An engine's eccentric drives a fuel pump through this lever. Datum: its pivot, with x towards the engine and z up, at the lower stop.

- Pivot: 5 mm pin between walls 11 mm apart, which close to 9 mm at the rod.
- Rod: vertical at x = -41, 5 mm shank. Its T-head, 9 × 5.1 mm, has its underside at z = -4.7. The head must pass the lever from below and lock with a quarter turn. Lifting force 114 N.
- Stops: floor at z = -9.5 by the rod; roof from z = 1.6 at x = -34 to z = 6 at the pivot. Rod lift between them: 7 mm.
- Eccentric: touches near x = 50, z = -28 and pushes 90 N towards the pump, 42° below horizontal.
- Return spring: along x, its end at x = 14.4, z = -17.5; 5.2 mm bore, 10 to 17 N.
- Oil splash, up to 100 °C. 20,000 a year.

The lever needs stiffness, two hard rubbing places and a low price. A channel pressed from 1.6 mm S355 strip gives all three, once case hardened.

Its back is unbroken round the crank, where the cam bends it. The pad slopes at 48°, square to the push, and its flat is about 4.7 mm wide between the bends; it is ground after hardening.

Towards the rod the two walls run on as a fork, narrowing from 10.5 to 8.7 mm to follow the housing. The slot is 5.5 mm: the T-head passes at 5.1 mm and, once turned, its 9 mm length spans both walls.

The eye is reamed to 5.12 mm for free swing. At no more than 204 N the pin bears on 2 × 1.6 × 5 mm, 13 MPa.

The back's inner end folds down as a lug. Two shoulders take the return spring, and a tang 4.7 mm wide enters its bore.

The model, in FreeCAD:

```python
"""Rocker arm."""

import FreeCAD as App
import Part
from FreeCAD import Vector
from math import cos, radians, sin, tan

PIVOT_X = 41
PIVOT_Z = 36.5
RETURN_Z = 19
ARM_W, ARM_T, ARM_BEND_R, EYE_R, EYE_D = 10.5, 1.6, 1.3, 5, 5.12
CRANK, CRANK_R, PAD_SLOPE, PAD_L, BACK_SLOPE = (32.5, -8.5), 20, 48, 43, 27
THROAT, TIP_DEPTH = (28, -13.2, 4), 3.5
FOLD = ARM_T + ARM_BEND_R
TONGUE = ARM_W / 2 - FOLD
LUG_X, LUG_W, LUG_ROOT = 16, 6.4, 21.5
SHOULDER_X, TANG_W, TANG_L = 14.4, 4.7, 4.5  # the return spring stands on two shoulders, round a tang
FORK_R, FORK_TOP, FORK_BOTTOM, FORK_W, HUB_L = 2.4, -4.7, -9.5, 8.7, 2.5
SIDE = App.Rotation(Vector(1, 0, 0), 90)
PLAN = App.Rotation(Vector(0, 0, 1), -90)  # for outlines that are symmetric about x


def outline(*corners):
    """A polygon; a third number rounds that corner."""
    points = [Vector(*c[:2]) for c in corners]
    bends = []
    for corner, before, point, after in zip(corners, points[-1:] + points[:-1], points, points[1:] + points[:1]):
        if len(corner) > 2:
            radius = corner[2]
            u, v = (before - point).normalize(), (after - point).normalize()
            half = u.getAngle(v) / 2
            reach = radius / tan(half)
            middle = point + (u + v).normalize() * (radius / sin(half) - radius)
            bends.append([point + u * reach, middle, point + v * reach])
        else:
            bends.append([point])
    edges = []
    for bend, following in zip(bends, bends[1:] + bends[:1]):
        if len(bend) > 1:
            edges.append(Part.Arc(*bend).toShape())
        edges.append(Part.LineSegment(bend[-1], following[0]).toShape())
    return Part.Face(Part.Wire(edges))


def both_sides(*half):
    """An outline that is symmetric about its upright axis."""
    return outline(*half, *[(-c[0], *c[1:]) for c in reversed(half) if c[0]])


def slab(plane, face, amount):
    """A face extruded so far to both sides of its plane."""
    face.Placement = App.Placement(Vector(0, 0, 0), plane)
    way = plane.multVec(Vector(0, 0, amount))
    return face.translated(way * -1).extrude(way * 2)


def beside(line, radii, gap):
    """The rounded corners of a line that runs so far to the left of another; radii are those of that other."""
    corners = []
    ways = [(Vector(*b) - Vector(*a)).normalize() for a, b in zip(line, line[1:])]
    for point, u, v, radius in zip(line, ways[:1] + ways, ways + ways[-1:], [0, *radii, 0]):
        other = Vector(*point) + Vector(0, 0, 1).cross(u + v) * (gap / (1 + u.dot(v)))
        turn = gap if u.cross(v).z > 0 else -gap
        corners.append((other.x, other.y, radius - turn) if radius else (other.x, other.y))
    return corners


def strip(line, radii, thickness, gap=0):
    """The section of a sheet that lies to the left of a line."""
    return beside(line, radii, gap) + beside(line, radii, gap + thickness)[::-1]


def along_back(x):
    """A point of the arm's back, between the crank and the pivot."""
    return x, CRANK[1] + (CRANK[0] - x) * tan(radians(BACK_SLOPE))


def along_pad(length, depth=0):
    """A point of the arm, from the crank along the cam pad and below it."""
    c, s = cos(radians(PAD_SLOPE)), sin(radians(PAD_SLOPE))
    return CRANK[0] + length * c - depth * s, CRANK[1] - length * s - depth * c


def arm_form(inset):
    """The cranked ridge that the arm's outer skin lies on, or a skin so much further in; it narrows toward the fork."""
    back = beside([along_pad(PAD_L + 6), CRANK, along_back(-PIVOT_X - 8)], [CRANK_R], inset)
    plan = both_sides((FORK_W / 2 - inset, -PIVOT_X - 10), (FORK_W / 2 - inset, 5 - PIVOT_X), (ARM_W / 2 - inset, -HUB_L),
                      (ARM_W / 2 + 1, -HUB_L), (ARM_W / 2 + 1, 80))
    ridge = slab(SIDE, outline(*back, (back[-1][0], -55), (back[0][0], -55)), ARM_W / 2 - inset)
    edges = []
    for edge in ridge.Edges:
        center = edge.CenterOfMass
        if center.z > -45 and abs(center.y) > 1 and -PIVOT_X < center.x < 60:
            edges.append(edge)
    return ridge.makeFillet(FOLD - inset, edges).common(slab(PLAN, plan, 60))


def arm_side():
    """The arm's outline from the side, from the cam pad's tip round by the fork."""
    return [along_pad(PAD_L, -1), (*along_pad(PAD_L, TIP_DEPTH), 1.8), THROAT, (8, -7.3, 20), (12 - PIVOT_X, FORK_BOTTOM, 20), (-PIVOT_X - FORK_R, FORK_BOTTOM, 1.5),
            (-PIVOT_X - FORK_R, FORK_TOP, FORK_R), (6 - PIVOT_X, FORK_TOP, 4), (0.5, EYE_R + 0.5, EYE_R), along_back(LUG_ROOT - 2), (CRANK[0], -3)]


def tongue_line():
    """The back's inner end, which folds down as the spring lug and then points into the spring."""
    level = RETURN_Z - PIVOT_Z + ARM_T / 2
    return [along_back(LUG_ROOT + 1), along_back(LUG_X), (LUG_X, level), (SHOULDER_X - TANG_L, level)]


def arm_pressing():
    """One channel, unbroken round the crank; its walls run on as the fork."""
    inside = ARM_W / 2 - ARM_T
    opening = both_sides((inside, -HUB_L), (inside, LUG_ROOT, 0.6), (TONGUE, LUG_ROOT, 0.6), (TONGUE, LUG_ROOT - 1))
    channel = arm_form(0).cut(arm_form(ARM_T))
    channel = channel.common(slab(SIDE, outline(*arm_side()), ARM_W))
    channel = channel.cut(slab(PLAN, opening, 15))
    tongue_plan = both_sides((TANG_W / 2 - 0.8, SHOULDER_X - TANG_L), (TANG_W / 2, SHOULDER_X - TANG_L + 1.2), (TANG_W / 2, SHOULDER_X),
                             (LUG_W / 2, SHOULDER_X), (LUG_W / 2, LUG_X + 2), (TONGUE, LUG_ROOT - 1.5), (TONGUE, CRANK[0]))
    tongue = slab(SIDE, outline(*strip(tongue_line(), [FOLD, ARM_BEND_R], ARM_T)), inside)
    tongue = tongue.common(slab(PLAN, tongue_plan, 25))
    return channel.fuse(tongue).removeSplitter()


eye = Part.makeCylinder(EYE_D / 2, 2 * ARM_W, Vector(0, -ARM_W, 0), Vector(0, 1, 0))

result = arm_pressing().cut(eye)
Part.show(result)
```
